Under the drone's nose hangs the pilot's camera. Please give it a housing that shields its servo and lead and leaves the view free.

It sits on a flat, downward-facing panel, 2.4 mm thick, which falls 9.6° to the rear. From a point on that panel, y aft and z up, square to it: two 4 mm holes at (±18, 6) take screws from inside the nose, and the lead comes through an 8 mm hole at (0, 10). The camera is a 22 mm ball in a fork 33.6 mm wide, together 48 g. Its tilt axis runs across at y = -40, z = -21. It tilts from 15° up to 100° down, measured from the panel, so it looks ahead and straight below. The fork is taped in. It spans y = -47 to -25 and z = -29 to -4.5, and has a flat top, 33.6 x 17 mm.

Expect spray, sun and the odd stalk of maize. We build 20,000 drones a year with one camera each.

A shallow cup, open toward the panel, covers servo and lead. It is 88 mm long, 68 mm wide in front and 88 mm behind, and 26 mm deep. The ball reaches to z = -32, so it stands 6 mm out of the floor and sees past it. The floor falls to the rear with the panel, away from the camera's opening, so spray that gets in would stand nearly 10 mm deep at the rear wall. A 5 mm drain hole at (0, 31) lets it out.

For the tilt range, one slot is cut through the front wall and the floor together, from y = -24 forward. It is 35 mm wide at the floor, 0.7 mm clear of the fork on each side, and narrows with its draft to 0.3 mm a side at the top. A slot of 34.4 mm would leave only 0.02 mm a side there. A moulding varies by more than that, so many forks would jam. The front wall keeps a 4 mm strip along the panel, which ties the two sides of the slot together.

Two posts, 7.8 mm across, reach up to the panel and take thread-forming screws from inside the nose, so no heads show or catch.

I mould it in ASA for the sun, with 2.3 mm walls; the sides run from 2.5 mm in front to 2 mm behind. The walls lean 12°, which lets stalks slide off and the part leave the mould easily. At 48 g the camera's weight decides nothing in the walls, but the tape needs a proper face to hold it by, and a slot in the bare walls would offer only edges 2.3 mm wide. So a shelf, 2.3 mm thick and as wide as the slot, runs from the front strip back over the fork to y = -24.9, with its underside at z = -4. Tape 0.5 mm thick holds the fork by its whole flat top. A 2.3 mm web on each side of the slot ties the shelf to the floor, so that it doesn't hang from the strip alone; behind the fork the way stays open for the lead. The mould's steel reaches the shelf's underside through the slot, and needs no slide.

The model, in build123d:

```python
"""Chin pod. Origin on the facet under the chin."""

from build123d import *

DRAFT = 1
PILOT = {2.9: 2.3, 3.5: 2.8, 4.2: 3.4, 4.8: 3.8}   # for thread-forming screws in plastics


def disc(d, x=0, y=0):
    return Face(Wire.make_circle(d / 2, Plane((x, y, 0))))


def discs(d, points):
    return [disc(d, *p) for p in points]


def poly(points, r=0):
    face = Face(Wire.make_polygon([Vector(*p) for p in points]))
    return face.fillet_2d(r, face.vertices()) if r else face


def rect(x0, x1, y0, y1, r=0):
    return poly([(x0, y0), (x1, y0), (x1, y1), (x0, y1)], r)


def prism(face, z0, z1, draft=DRAFT, on=Plane.XY):
    """The sketch from z0 to z1, narrowing toward z1."""
    run = on.z_dir * (z1 - z0)
    solid = Solid.extrude(on * face.moved(Pos(0, 0, z0)), run)
    walls = [f for f in solid.faces() if abs(f.normal_at().dot(on.z_dir)) < 0.5]
    return solid.draft(walls, Plane(on.origin + on.z_dir * z0, z_dir=run), draft) if draft else solid


def pad(faces, z0, z1, draft=DRAFT, on=Plane.XY, mode=Mode.ADD):
    add([prism(f, z0, z1, draft, on) for f in (faces if isinstance(faces, list) else [faces])], mode=mode)


def pocket(faces, z0, z1, draft=DRAFT, on=Plane.XY):
    pad(faces, z0, z1, draft, on, Mode.SUBTRACT)


CHIN_SCREWS = [(18, 6), (-18, 6)]

outline = lambda w: poly([(-34 + w, -46 + w), (34 - w, -46 + w), (44 - w, 42 - w), (w - 44, 42 - w)], 10 - w)
with BuildPart() as pod:
    pad(outline(0), 0, -26, 12)
    well = prism(rect(-19.8, 19.8, -50, -24.5), -26, -1.7)   # stays when the cup is hollowed; the slot leaves its top as the tape's shelf, and its sides as webs
    add(prism(outline(2.3), 0, -23.7, 12).cut(well), mode=Mode.SUBTRACT)
    pad(discs(7.8, CHIN_SCREWS), -24, 0)
    pocket(discs(PILOT[3.5] + 0.2, CHIN_SCREWS), 0, -23, 0.5)
    pocket(rect(-17.5, 17.5, -52, -24), -26, -4)
    pocket(disc(5, 0, 31), -23, -26)                         # drain, where the floor is lowest

result = pod.part
```
